Please design the body section of a splash-proof model servo, 30,000 a year. It passes a 40.5 x 20.5 mm tray opening. Origin: body centre; heights in mm from the servo's underside.

- Cover joint at 2.2 (its lip is 37.7 x 17.7); lid joint at 20.2 (its opening is 37.8 x 17.8, sealed by a 0.5 cord). Screws of 1.8 pass at x ±17.5, y ±7.5.
- x = 10: motor Ø16 x 15, face up at 18.4, nose Ø6 x 1, M1.6 screws at y ±6. Its Ø4.1 pinion ends at 22.2. A fixed Ø2 pin starts at 24.3, inside a turning cup bored 8.2.
- x = 1: a second pin starts at 19.3. Its Ø15.1 wheel, at 20 to 22, meshes with the motor; it is hollow underneath, Ø11.2 up to 21.
- x = -10: bearing Ø10 x 2.5 from 16.9, loaded with 124 N; potentiometer below, nose Ø5, flange at 11, screws at y ±6.9.

Pins stand in bronze bushes, Ø3.5 x 1.5. The board's top is at 3.2. A rubber lead sleeve leaves at x = -20, on the cover joint; its neck, 6.7 x 3.65, is squeezed into a 6.2 x 3.4 notch.

Three gear axes, a motor and a sensor must keep their places in one piece, so I mould it in glass-filled nylon, cored from both ends with 0.6° draft. Walls and deck are 1.1 mm.

The deck's underside, at 18.4 mm, takes the motor's face. One pin must start above the motor's pinion, so a hood of 3.8 mm radius rises round that pinion and carries the bush. It clears the turning cup by about 0.3 mm, and is cut open toward the first wheel so that the two can mesh.

Both bushes are moulded in. The same side of the mould forms their places and the bearing seat, which keeps the centres close. The seat is 9.95 mm, a light press on the bearing, and the potentiometer's pilot lies on the same mould pin.

A partition follows the motor with 0.1 mm of room, and its lower edge backs the board. A 2 mm high lip locates the lid, with the seal's groove outside it.

CAD program (FreeCAD, mm):

```python
"""Middle case."""

import FreeCAD as App
import Part
from FreeCAD import Vector
import math

CASE_L, CASE_W, CORNER_R = 40, 20, 1.4
WALL, DRAFT = 1.1, 0.6
LOWER_SEAM, UPPER_SEAM = 2.2, 20.2
OUTPUT_X = -10
LAST_CENTRES = 11
FIRST_CENTRES = 9
CENTRE_X = OUTPUT_X + LAST_CENTRES
MOTOR_X = CENTRE_X + FIRST_CENTRES
MIDDLE_ROOM = CASE_L - 2 * WALL, CASE_W - 2 * WALL
SEAT_LEAD_IN = 0.3
ROOT_R = 0.4
BEARING_GRIP = 0.05  # on the outer rings only, which are pressed home to a shoulder
PILOT_PLAY = 0.03  # round the noses of motor and potentiometer
LIP_T = 0.9
LIP_PLAY = 0.05
UPPER_LIP_H = 2
SPIGOT = tuple(size - 2 * LIP_PLAY for size in MIDDLE_ROOM)  # over the lips of both joints
RING_GROOVE_W = 0.6
RING_GROOVE_H = 0.4
RING_BEND_R = 1.2
SCREW_X, SCREW_Y = 17.5, 7.5
SCREW_PILOT_D = 1.5
SCREW_CLEAR_D = 2
POST_R = 2.1
DECK_Z, DECK_T = 18.4, 1.1  # the motor's face bears on its underside
DECK_TOP = DECK_Z + DECK_T
MOTOR_POCKET_R, PARTITION_T, WING_X = 8.1, 1.2, 4.6
HOOD_R, HOOD_Z, HOOD_ROOF_Z, HOOD_WINDOW = 3.8, 24.6, 23.4, 1  # carries the motor-end pin over the motor pinion
HOOD_INNER_R = 2.8
CUP_R, CUP_Z, RELIEF_D, RELIEF_H = 6.1, 15.4, 8.8, 0.6  # cup under the deck for the lower bearing; its floor is relieved under the inner ring
POT_BOSS_R = 1.9
REST_L, REST_T, REST_Y = 1.4, 0.8, 7.2  # ribs on the cable-end posts, on which the board rests
CENTRE_PIN_L, MOTOR_PIN_L, PIN_TOP_Z = 12.8, 7.8, 32.1  # needle rollers, DIN 5402
CENTRE_PIN_Z, MOTOR_PIN_Z = PIN_TOP_Z - CENTRE_PIN_L, PIN_TOP_Z - MOTOR_PIN_L
BUSH_D, BUSH_L, BUSH_BOSS_R = 3.5, 1.5, 2.7
LOWER_BUSHES = [Vector(CENTRE_X, 0, CENTRE_PIN_Z), Vector(MOTOR_X, 0, MOTOR_PIN_Z)]
SMALL_CHAMFER = 0.1
LOWER_BEARING = (6, 10, 2.5)
LOWER_BEARING_Z = 16.9
MOTOR_Z = DECK_Z
MOTOR_NOSE_D = 6
NOSE_SEAT_R = MOTOR_NOSE_D / 2 + PILOT_PLAY
MOTOR_SCREW_Y = 6
MOTOR_SCREW_CLEAR = 1.8
POT_H = 5
POT_NOSE_D = 5
POT_FLANGE_T = 0.8
POT_SCREW_Y = 6.9
POT_SCREW_L = 5
POT_GAP = 0.2
POT_Z = CUP_Z - POT_GAP - POT_H
POT_BOSS_Z = POT_Z + POT_FLANGE_T
BOARD_T = 0.8
BOARD_Z = 2.4
BOARD_TOP = BOARD_Z + BOARD_T
GROMMET_W = 6.2
GROMMET_H = 3.4
CORNERS = [(i * SCREW_X, j * SCREW_Y) for i in (-1, 1) for j in (-1, 1)]
UP = Vector(0, 0, 1)


def lean(height):
    """How far a drafted wall moves over that height."""
    return height * math.tan(math.radians(DRAFT))


def turned(points, x=0):
    """Half section (radius, height), revolved about the upright axis at x."""
    section = [Vector(x - r, 0, z) for r, z in points]
    return Part.Face(Part.makePolygon(section + section[:1])).revolve(Vector(x, 0, 0), UP, 360)


def prism(wire, height):
    return Part.Face(wire).extrude(Vector(0, 0, height))


def four_corners(z, points):
    """Closed outline with the same corner in each quadrant; the middle three points of a corner are its arc."""
    corners = []
    for i, j in ((1, 1), (-1, 1), (-1, -1), (1, -1)):
        corner = [Vector(i * x, j * y, z) for x, y in points]
        corners.append(corner if i == j else corner[::-1])
    mid = len(points) // 2
    edges = []
    for corner, following in zip(corners, corners[1:] + corners[:1]):
        edges.append(Part.Arc(*corner[mid - 1:mid + 2]).toShape())
        run = corner[mid + 1:] + following[:mid]
        edges += [Part.LineSegment(a, b).toShape() for a, b in zip(run, run[1:])]
    return Part.Wire(edges)


def rounded_rectangle(z, length, width, r):
    x, y = length / 2, width / 2
    s = r * (1 - math.sqrt(0.5))
    return four_corners(z, [(x, y - r), (x - s, y - s), (x - r, y)])


def rectangle(z, x, y, length, width):
    a, b = length / 2, width / 2
    return Part.makePolygon([Vector(x + i * a, y + j * b, z) for i, j in ((-1, -1), (1, -1), (1, 1), (-1, 1), (-1, -1))])


def beyond(x_low, x_high, z_low, z_high):
    """Block on the +x side of a drafted flat across the case."""
    points = [(x_low, z_low), (x_high, z_high), (CASE_L, z_high), (CASE_L, z_low), (x_low, z_low)]
    return Part.Face(Part.makePolygon([Vector(x, -CASE_W, z) for x, z in points])).extrude(Vector(0, 2 * CASE_W, 0))


def room_outline(z, length, width, inset=0):
    """Inside of the case walls, less the four corner posts."""
    x, y = length / 2 - inset, width / 2 - inset
    r = POST_R + inset
    s = r * math.sqrt(0.5)
    return four_corners(z, [(x, SCREW_Y - r), (SCREW_X, SCREW_Y - r), (SCREW_X - s, SCREW_Y - s), (SCREW_X - r, SCREW_Y), (SCREW_X - r, y)])


def lips(z):
    """Straight runs of a locating lip, between the corner posts."""
    long_run, short_run = 2 * (SCREW_X - POST_R) - 1, 2 * (SCREW_Y - POST_R) - 1
    runs = []
    for side in (-1, 1):
        runs.append(prism(rectangle(z, 0, side * (SPIGOT[1] - LIP_T) / 2, long_run, LIP_T), UPPER_LIP_H))
        runs.append(prism(rectangle(z, side * (SPIGOT[0] - LIP_T) / 2, 0, LIP_T, short_run), UPPER_LIP_H))
    return runs


def lip_entry(part):
    """The outer top edges of a lip."""
    top = [e for e in part.Edges if e.CenterOfMass.z > UPPER_SEAM + UPPER_LIP_H - 0.01]
    return [e for e in top if abs(e.CenterOfMass.x) > SPIGOT[0] / 2 - 0.01 or abs(e.CenterOfMass.y) > SPIGOT[1] / 2 - 0.01]


def ring_groove(z):
    """The seal's groove, which runs round lip and screws."""
    bottom = z - RING_GROOVE_H
    outer = rounded_rectangle(bottom, *(size + 2 * RING_GROOVE_W for size in SPIGOT), RING_BEND_R + RING_GROOVE_W)
    inner = rounded_rectangle(bottom, *SPIGOT, RING_BEND_R)
    return prism(outer, RING_GROOVE_H).cut(prism(inner, RING_GROOVE_H))


def bush_blank():
    """The outside of a bush, round which the case is moulded."""
    blank = Part.makeCylinder(BUSH_D / 2, BUSH_L)
    return blank.makeChamfer(SMALL_CHAMFER, [e for e in blank.Edges if e.CenterOfMass.z < 0.01])


def pot_boss(side):
    """Potentiometer boss, round toward the output axis and running into the side wall."""
    sections = []
    y, far = side * POT_SCREW_Y, side * (POT_SCREW_Y + 2 * POT_BOSS_R)
    for z in (POT_BOSS_Z, DECK_Z):
        r = POT_BOSS_R + lean(z - POT_BOSS_Z)
        a, b = Vector(OUTPUT_X - r, y, z), Vector(OUTPUT_X + r, y, z)
        c, d = Vector(OUTPUT_X + r, far, z), Vector(OUTPUT_X - r, far, z)
        sections.append(Part.Wire([
            Part.Arc(a, Vector(OUTPUT_X, y - side * r, z), b).toShape(),
            Part.LineSegment(b, c).toShape(),
            Part.LineSegment(c, d).toShape(),
            Part.LineSegment(d, a).toShape(),
        ]))
    return Part.makeLoft(sections, True, True)


def motor_room():
    """The inside of the middle case: motor pocket and potentiometer room, with the partition and bosses left standing."""
    room = Part.makeLoft([room_outline(z, *MIDDLE_ROOM, inset=lean(z - LOWER_SEAM)) for z in (LOWER_SEAM, DECK_Z)], True, True)
    room = room.makeFillet(ROOT_R, [e for e in room.Edges if e.CenterOfMass.z > DECK_Z - 0.01])
    # The partition follows the motor and runs straight out to the side walls; the board bears on its edge
    height = DECK_Z - BOARD_TOP
    slim = lean(height)
    foot = Vector(MOTOR_X, 0, BOARD_TOP)
    near, far = WING_X - PARTITION_T / 2, WING_X + PARTITION_T / 2
    partition = Part.makeCone(MOTOR_POCKET_R + PARTITION_T - slim, MOTOR_POCKET_R + PARTITION_T, height, foot)
    partition = partition.fuse(beyond(near + slim, near, BOARD_TOP, DECK_Z))
    partition = partition.cut(beyond(far - slim, far, BOARD_TOP, DECK_Z))
    partition = partition.cut(Part.makeCone(MOTOR_POCKET_R + slim, MOTOR_POCKET_R, height, foot))
    room = room.cut(partition)
    # Rests for the board
    for side in (-1, 1):
        x, y = POST_R - SCREW_X, side * REST_Y
        room = room.cut(Part.makeLoft([
            rectangle(BOARD_TOP, x, y, 2 * REST_L, REST_T),
            rectangle(DECK_Z, x, y, 2 * REST_L + 2 * slim, REST_T + 2 * slim),
        ], True, True))
    # Potentiometer bosses, joined to the side walls, and the lower bearing's cup between them
    for side in (-1, 1):
        room = room.cut(pot_boss(side))
    cup = Part.makeCone(CUP_R, CUP_R + 2 * lean(DECK_Z - CUP_Z), DECK_Z - CUP_Z, Vector(OUTPUT_X, 0, CUP_Z))
    room = room.cut(cup.rotated(Vector(OUTPUT_X, 0, 0), UP, 90))  # seam inside a boss
    # Motor nose seat, rising into the hood
    return room.fuse(turned([(0, MOTOR_Z), (NOSE_SEAT_R + SEAT_LEAD_IN, MOTOR_Z), (NOSE_SEAT_R, MOTOR_Z + SEAT_LEAD_IN), (NOSE_SEAT_R, DECK_TOP), (HOOD_INNER_R, HOOD_ROOF_Z), (0, HOOD_ROOF_Z)], MOTOR_X))


def make_middle_case():
    height = UPPER_SEAM - LOWER_SEAM
    slim = lean(height)
    case = Part.makeLoft([
        rounded_rectangle(LOWER_SEAM, CASE_L, CASE_W, CORNER_R),
        rounded_rectangle(UPPER_SEAM, CASE_L - 2 * slim, CASE_W - 2 * slim, CORNER_R - slim),
    ], True, True)
    case = case.multiFuse(lips(UPPER_SEAM)).removeSplitter()
    case = case.makeChamfer(SEAT_LEAD_IN, lip_entry(case))
    case = case.cut(ring_groove(UPPER_SEAM))
    # The gear deck is sunk inside the lip
    case = case.cut(prism(room_outline(DECK_TOP, *(size - 2 * LIP_T for size in SPIGOT)), UPPER_SEAM - DECK_TOP))
    # Hood over the motor pinion, open toward gear 1
    hood_lean = lean(HOOD_Z - DECK_TOP)
    hood = Part.makeCone(HOOD_R + hood_lean, HOOD_R, HOOD_Z - DECK_TOP, Vector(MOTOR_X, 0, DECK_TOP))
    hood = hood.rotated(Vector(MOTOR_X, 0, 0), UP, 180)  # seam in the window
    window_x = MOTOR_X - HOOD_WINDOW
    case = case.fuse(hood.common(beyond(window_x, window_x + hood_lean, DECK_TOP, HOOD_Z)))
    # Bosses for the two lower bushes
    for x, foot, floor in ((CENTRE_X, DECK_TOP, CENTRE_PIN_Z), (MOTOR_X, HOOD_ROOF_Z, MOTOR_PIN_Z)):
        case = case.fuse(Part.makeCylinder(BUSH_BOSS_R, floor + BUSH_L - foot, Vector(x, 0, foot)))
    case = case.removeSplitter()
    for place in LOWER_BUSHES:
        case = case.cut(bush_blank().translated(place))
    case = case.cut(motor_room())
    # Seat of the lower bearing and, on the same mould pin, the pilot for the potentiometer's nose
    seat_r, nose_r, floor = (LOWER_BEARING[1] - BEARING_GRIP) / 2, POT_NOSE_D / 2 + PILOT_PLAY, LOWER_BEARING_Z - RELIEF_H
    case = case.cut(turned([(0, DECK_TOP), (seat_r + SEAT_LEAD_IN, DECK_TOP), (seat_r, DECK_TOP - SEAT_LEAD_IN), (seat_r, LOWER_BEARING_Z), (RELIEF_D / 2, LOWER_BEARING_Z),
                            (RELIEF_D / 2, floor), (nose_r, floor), (nose_r, CUP_Z + SEAT_LEAD_IN), (nose_r + SEAT_LEAD_IN, CUP_Z), (0, CUP_Z)], OUTPUT_X))
    # Screw holes
    for x, y in CORNERS:
        case = case.cut(Part.makeCone(SCREW_CLEAR_D / 2 + slim, SCREW_CLEAR_D / 2, height, Vector(x, y, LOWER_SEAM)))
    for side in (-1, 1):
        case = case.cut(Part.makeCylinder(MOTOR_SCREW_CLEAR / 2, DECK_T, Vector(MOTOR_X, side * MOTOR_SCREW_Y, MOTOR_Z)))
        case = case.cut(Part.makeCylinder(SCREW_PILOT_D / 2, POT_SCREW_L + 1, Vector(OUTPUT_X, side * POT_SCREW_Y, POT_BOSS_Z)))
    return case.cut(grommet_notch()).removeSplitter()


def grommet_notch(x=-CASE_L / 2):
    """The notch in the end wall at the bottom joint."""
    half, top = GROMMET_W / 2, LOWER_SEAM + GROMMET_H
    foot = half + 2 * lean(GROMMET_H)
    points = [(-foot, LOWER_SEAM), (foot, LOWER_SEAM), (half, top), (-half, top), (-foot, LOWER_SEAM)]
    notch = Part.Face(Part.makePolygon([Vector(x - 2 * WALL, y, z) for y, z in points])).extrude(Vector(4 * WALL, 0, 0))
    return notch.makeFillet(0.5, [e for e in notch.Edges if e.CenterOfMass.z > top - 0.01 and abs(e.CenterOfMass.y) > half - 0.01])


result = make_middle_case()
Part.show(result)
```
